Inside a vacuum valve, a metal bellows separates the gas from the drive. This ring holds the fixed end of the bellows and closes the housing. z = 0 is the end face of the housing, positive toward the drive.

What it meets:
1. Housing: spigot 62.9 mm outside, bore 54 mm, with a counterbore 60.6 mm wide and 1.5 mm deep for an O-ring of 54 mm bore and 2 mm cord.
2. Drive: a 63 mm recess whose floor clamps the ring at z = 1.5.
3. Bellows: 42 mm outside, 31 mm inside, three plies of 0.1 mm, ending at z = −3, to be joined gas-tight from outside.
4. A 29 mm spring passes through the middle.

The gas side sees high vacuum to 5 bar absolute, and bake-out at 150 °C. Before assembly the O-ring has to stay on the ring unaided. Yearly need: 3,000.

Two joints meet here, a weld and a clamped seal, and both face vacuum. The ring is 316L like the usual bellows material, and is turned from hollow bar. Seal face, weld lip, rim and bore are cut in one chucking, so they run true to each other.

The rim is 62.8 mm across and 1.5 mm thick. It drops into the 63 mm recess and lies flat between housing and drive. With the counterbore 1.5 mm deep, the 2 mm cord is squeezed 25%.

A step of 55 mm stretches the O-ring by 2%, so it holds itself on. The step is 1.3 mm high, which keeps it 0.2 mm off the counterbore's floor, and the rim seats first.

Below the step, a groove 1.2 mm wide and 39 mm at its root frees a 0.5 mm lip. The lip has the bellows' 42 mm diameter, so a laser can run round the joint from outside, and little heat drains into the ring. The bore is 31 mm, 1 mm clear of the spring all round.

The model, in build123d:

```python
"""Bellows flange."""

from math import isclose
from build123d import *

EDGE = 0.3  # edge break
SPIGOT_D = 63
BELLOWS_D, BELLOWS_BORE = 42, 31  # 5 bar absolute lifts it with 418 N
LIP_T, LIP_GAP, LIP_ROOT_D = 0.5, 1.2, 39  # weld lip as wide as the bellows, set free by a groove
FLANGE_D, FLANGE_T = SPIGOT_D - 0.2, 1.5
STEP_D, STEP_H = 55, 1.3  # carries the bonnet seal, stretched 2%
FLANGE_NECK = STEP_H + LIP_GAP + LIP_T
CUT = Mode.SUBTRACT


def section(points, rounded=(), radius=0):
    """Half section of a round piece from (r, z) points, with the named corners rounded."""
    with BuildSketch(Plane.XZ) as sketch:
        Polygon(*points, align=None)
        for corner in rounded:
            fillet(sketch.vertices().sort_by_distance(corner)[0], radius)
    return sketch.sketch


def groove(d, start, width):
    """Half section of an outside groove down to diameter d."""
    return section([(d / 2, start), (d, start), (d, start + width), (d / 2, start + width)])


def circles(part, *diameters):
    return part.edges().filter_by(GeomType.CIRCLE).filter_by(lambda edge: any(isclose(2 * edge.radius, d) for d in diameters))


FLANGE_OUTLINE = [(BELLOWS_D / 2, -FLANGE_NECK), (BELLOWS_D / 2, -STEP_H), (STEP_D / 2, -STEP_H), (STEP_D / 2, 0), (FLANGE_D / 2, 0)]

with BuildPart() as flange:
    revolve(section([(0, -FLANGE_NECK), *FLANGE_OUTLINE, (FLANGE_D / 2, FLANGE_T), (0, FLANGE_T)]))
    chamfer(circles(flange, FLANGE_D).sort_by(Axis.Z)[-1], EDGE)
    revolve(groove(LIP_ROOT_D, LIP_T - FLANGE_NECK, LIP_GAP), mode=CUT)
    Hole(BELLOWS_BORE / 2)

result = flange.part
```
